Flyers will hook their pushrods to this arm. It fits a servo shaft with a 25-tooth spline, 5.9 mm over the tips and 5.4 mm over the roots. Take the shaft's axis as datum, with z 0 at the arm's lowest face. The shaft ends at z 2.9 mm, and the servo's case lies 1.1 mm below z 0. A 2.3 mm screw with a 4.5 mm head holds the arm down.

The rod's 1/16 inch pin pulls with up to 20 N, square to the arm, 20 mm from the axis. Flyers also want two shorter throws, 14 and 17 mm. Keep the top of the arm below z 6 mm. We'll make 50,000 a year, plus whatever sells as spares.

PA6 is tough enough for knocks and for rods snapped in and out, and it moulds the fine spline directly.

The arm is 2.2 mm thick and tapers from an 8.9 mm hub to a 4.4 mm tip, following the bending moment. At the hub's edge, 20 N x 15.5 mm on a section 8.0 x 2.2 mm gives 13 MPa, which is low for nylon.

The arm lies at the top of the hub, which lifts the rod away from the case. The spline socket is 2.9 mm deep with 0.02 mm of play and a lead-in. Above it, a 1.7 mm web takes the screw's clamping force, and a shallow recess takes the head. The top is at 5.1 mm.

The three holes are 1.65 mm, 0.06 mm over the pin, and countersunk on both faces so that the pin finds them. The mould parts just under the rounded top edge.

The part in CadQuery (millimetres):

```python
"""Horn. Single arm along +x; z = 0 is the hub's underside."""

from math import acos, cos, pi, sin
import cadquery as cq

EDGE_R = 0.3
INSIDE_R = 0.4
SPLINE_TEETH, SPLINE_D, SPLINE_ROOT_D, Z_SHAFT_TOP = 25, 5.9, 5.4, 41.4  # standard 25T servo spline, the count of its teeth
Z_HORN, Z_HORN_TOP, HORN_T, HORN_HUB_D = 38.5, 43.6, 2.2, 8.9
HORN_L = 21.6
HORN_TIP_R = 2.2
HORN_RECESS_D = 5.0
HORN_RECESS = 0.5
HORN_HOLES, HORN_HOLE_D, HORN_SINK = (14, 17, 20), 1.65, 0.2  # for a 1/16 inch clevis pin or pushrod wire
HORN_SCREW_D = 2.3


def up(z):
    """A sketch plane that extrudes upward."""
    return cq.Workplane(cq.Plane((0, 0, z), (1, 0, 0), (0, 0, 1)))


def down(z):
    """A sketch plane that extrudes downward."""
    return cq.Workplane(cq.Plane((0, 0, z), (1, 0, 0), (0, 0, -1)))


def polar(radius, angle):
    return radius * cos(angle), radius * sin(angle)


def spline(play=0.0):
    """The output's serration, with blunt tips and roots."""
    step = 2 * pi / SPLINE_TEETH
    corners = ((SPLINE_ROOT_D, -0.4), (SPLINE_D, -0.1), (SPLINE_D, 0.1), (SPLINE_ROOT_D, 0.4))
    points = [polar((d + play) / 2, (k + part) * step) for k in range(SPLINE_TEETH) for d, part in corners]
    return cq.Workplane("XY").polyline(points).close()


height, socket = Z_HORN_TOP - Z_HORN, Z_SHAFT_TOP - Z_HORN
hub = HORN_HUB_D / 2
lean = acos((hub - HORN_TIP_R) / HORN_L)
(hx, hy), (tx, ty) = polar(hub, lean), polar(HORN_TIP_R, lean)


def arm():
    """The arm's outline, on its top face."""
    return (
        down(height)
        .moveTo(hx, hy)
        .threePointArc((-hub, 0), (hx, -hy))
        .lineTo(HORN_L + tx, -ty)
        .threePointArc((HORN_L + HORN_TIP_R, 0), (HORN_L + tx, ty))
        .close()
    )


horn = arm().extrude(HORN_T, taper=1).faces(">Z").edges().fillet(EDGE_R)

# hub, blended into the arm
r, z_arm = hub - 0.1, height - HORN_T
barrel = (
    cq.Sketch()
    .polygon([
        (0, 0), (r - 0.05, 0), (r, z_arm), (hub + 2, z_arm),
        (hub + 2, z_arm + 0.1), (0, z_arm + 0.1), (0, 0),
    ])
    .vertices(cq.selectors.BoxSelector((r - 0.1, -1, -1), (r + 0.1, height, 1)))
    .fillet(INSIDE_R)
)
boss = cq.Workplane("XZ").placeSketch(barrel).revolve(360, (0, 0), (0, 1))
horn = horn.union(boss.intersect(arm().extrude(height, taper=1)))

horn = horn.cut(spline(0.02).extrude(socket))
horn = horn.cut(cq.Workplane(obj=cq.Solid.makeCone(SPLINE_D / 2 + 0.1, SPLINE_ROOT_D / 2 - 0.05, 0.4)))
horn = (
    horn.copyWorkplane(up(height))
    .pushPoints([(0, 0)])
    .cboreHole(HORN_SCREW_D + 0.2, HORN_RECESS_D, HORN_RECESS)
)
for face in (up(height), down(height - HORN_T)):
    horn = (
        horn.copyWorkplane(face)
        .pushPoints([(x, 0) for x in HORN_HOLES])
        .cskHole(HORN_HOLE_D, HORN_HOLE_D + 2 * HORN_SINK, 90, depth=HORN_T)
    )

result = horn
```
